- Lower half of a gauge's coil former. It also forms half of an oil-filled chamber for a magnet rotor.
- Datum: the joint with the upper half; depths go down to the circuit board at 12.
- Upper half: spigot Ø14.78, 1.5 long, to fit oil-tight; four Ø1.5 pegs, 1.5 long, on a 14.4 square.
- Rotor: Ø12, lowest face at 1.7. Its Ø1 spindle ends at 4.2.
- Two crossed windings, each 9.6 wide, pass underneath and build up 4.2 in all.
- Four Ø1.2 pins, knurled where they are held, 5 deep, enter at depth 8 on the same square, except one that stands 0.7 further out.
- A ring magnet, Ø8 × 0.75 with a 2.5 bore, is glued centrally at depth 8.
- A can of bore 26.8 surrounds the upper part.
- −20 to 70 °C; 50,000 a year.

Oil-tight fits and bearings need a plastic that keeps its size in damp air and stands soldering nearby, so this is PBT-GF30, injection moulded and parted at the joint.

A plate 17 square and 3 thick carries the windings on rounded edges. Its chamber is Ø13 and 2 deep, which leaves 0.3 under the rotor. The seat for the spigot is Ø14.7 × 1.6: 0.08 of press, with 0.1 spare in depth so that the joint closes. Both diameters need tight bands, since a loose pair weeps and a tight one strains the 1.15 mm wall.

The bearing is a blind Ø1.2 hole, 4.2 deep, so oil cannot leak through it.

Four Ø4.7 pillars leave 9.7 between them and guide the 9.6 windings. They and the central boss end at depth 8, which is 0.8 beyond the wire, so pins and magnet stay clear of it. A Ø2.4 spigot on the boss centres the magnet. Pillars and boss have 1° of draft.

The model, in OpenSCAD:

```openscad
// Lower bobbin. Holds the rotor's chamber.

$fn = 96;
eps = 0.01;

KNURL_GRIP = 0.015;  // the holes are this much smaller than the knurled pins without their crests, which stand 0.05 to 0.1 proud
DRAFT = 1;
BOBBIN_W = 17;
BOBBIN_H = 3;
BOBBIN_EDGE = 0.8;
CHAMBER_D = 13;
CHAMBER_H = 2;
CHAMBER_EDGE = 0.4;
PILLAR_GRID = 14.4;
PILLAR_D = 4.7;
PILLAR_H = 8;
BOSS_D = 3.5;
BEARING_D = 1.2;
SPIGOT_D = 14.7;
SPIGOT_H = 1.5;
PEG_D = 1.5;
PEG_H = 1.5;
PIN_D = 1.2;
PIN_DEPTH = 5;
PIN_KEY = 0.7;  // one pin stands aside, so that the movement enters the board one way only
SPINDLE_DEPTH = 4.2;
RETURN_BORE = 2.5;
RETURN_T = 0.75;
PILLARS = [for (p = [[-1, 1], [-1, -1], [1, -1], [1, 1]]) p * PILLAR_GRID / 2];
PINS = [PILLARS[0] - [PIN_KEY, 0], PILLARS[1], PILLARS[2], PILLARS[3]];

// A moulded post from z = 0, with its draft.
module tapered(d, height) {
    cylinder(h = height, r1 = d / 2, r2 = d / 2 - height * tan(DRAFT));
}

// The plate's section: drafted sides and rounded upper edges.
module plate_profile() {
    edge_z = BOBBIN_H - BOBBIN_EDGE;
    edge_x = BOBBIN_W / 2 - edge_z * tan(DRAFT) - BOBBIN_EDGE / cos(DRAFT);
    hull() {
        polygon([[-BOBBIN_W / 2, 0], [BOBBIN_W / 2, 0], [0, BOBBIN_H / 2]]);
        for (x = [-edge_x, edge_x])
            translate([x, edge_z]) circle(r = BOBBIN_EDGE);
    }
}

module plate() {
    intersection_for (a = [0, 90])
        rotate([90, 0, a])
            linear_extrude(height = BOBBIN_W + 2, center = true)
                plate_profile();
}

// The rotor's chamber, with a rounded end.
module chamber() {
    rotate_extrude($fn = 192)
        hull() {
            translate([0, -eps])
                square([CHAMBER_D / 2, CHAMBER_H - CHAMBER_EDGE + eps]);
            square([CHAMBER_D / 2 - CHAMBER_EDGE, CHAMBER_H]);
            translate([CHAMBER_D / 2 - CHAMBER_EDGE, CHAMBER_H - CHAMBER_EDGE])
                circle(r = CHAMBER_EDGE);
        }
}

// What both halves share, from the joint at z = 0 upward: a square plate, and four pillars and a bearing boss that stand above the windings.
module bobbin_half() {
    difference() {
        union() {
            plate();
            for (p = PILLARS)
                translate(p) tapered(PILLAR_D, PILLAR_H);
            tapered(BOSS_D + 0.1, PILLAR_H);
        }
        chamber();
    }
}

// A round hole from the joint at z = 0 downward.
module joint_hole(d, depth) {
    translate([0, 0, -depth]) cylinder(h = depth + eps, d = d);
}

module lower() {
    difference() {
        union() {
            rotate([180, 0, 0]) bobbin_half();
            // centres the return magnet
            translate([0, 0, -PILLAR_H - RETURN_T])
                cylinder(h = RETURN_T + eps, r = RETURN_BORE / 2 - 0.05);
        }
        joint_hole(SPIGOT_D, SPIGOT_H + 0.1, $fn = 192);
        // blind, so that no damping oil leaks
        joint_hole(BEARING_D, SPINDLE_DEPTH);
        for (p = PILLARS)
            translate(p) joint_hole(PEG_D + 0.2, PEG_H + 0.2);
        for (p = PINS)
            translate([p.x, p.y, -PILLAR_H - eps])
                cylinder(h = PIN_DEPTH + eps, d = PIN_D - KNURL_GRIP);
    }
}

lower();
```
